When a compass is stood on edge, a film arm inside its oil-filled capsule hangs down and shows the slope. The arm alone is very light; please design the weight that pulls it plumb. It should also catch the eye as the pointer.

From the swing axis, in mm: the arm is 3 wide out to 15.7, then narrows to a rounded point at 17.2. It is clear PET, 0.25 thick. In oil it weighs 11 mg, with a moment of 58 mg·mm about the axis. The weight goes on the arm's lower face. The capsule's floor is 1.6 below that face, and a collar fills the space out to radius 3.5.

The arm turns on a Ø0.95 steel shank; take friction as 0.3. Keep the lag under 1°. A magnetic needle swings just above. 50,000 a year.

Heavy, small and non-magnetic points to brass: blanked from 0.5 mm strip, tumbled and painted red. That thickness leaves 1.1 mm to the floor.

It is an arrowhead, 3.2 long and 3 wide to its sharp corners (2.9 by 2.7 once they are rounded), on a short stem. It is no wider than the arm, and its tip points the same way. It sits far out, with its centre about 13.3 mm from the axis. There its 22 mg in oil adds 290 mg·mm, so the arm has six times the moment it has alone.

The lag is friction times shank radius times weight, over moment: 0.3 × 0.475 × 33 / 350 = 0.0135, or 0.8°. The bare film would lag 1.5°, with far less to overcome any drag from the oil. Corners are rounded 0.25, half the thickness, which suits the punch.

The part in CadQuery (millimetres):

```python
"""Clinometer bob. The weight that pulls the arm plumb; the film alone would stop 1.5 degrees short, held by its bearing's friction.

The origin is the middle of the arrowhead's base, 12.5 mm from the swing axis; +X points outward, and the face at z = BOB_T goes on the arm.
"""

import cadquery as cq

BOB_T = 0.5
BOB_L = 3.2
BOB_W = 3
BOB_STEM_L = 1.3
BOB_STEM_W = 0.8

bob = (
    cq.Workplane("XY")
    .polyline(
        [
            (0, -BOB_W / 2),
            (BOB_L, 0),
            (0, BOB_W / 2),
            (0, BOB_STEM_W / 2),
            (-BOB_STEM_L, BOB_STEM_W / 2),
            (-BOB_STEM_L, -BOB_STEM_W / 2),
            (0, -BOB_STEM_W / 2),
        ]
    )
    .close()
    .extrude(BOB_T)
    .edges("|Z")
    .fillet(BOB_T / 2)
)

result = bob
```
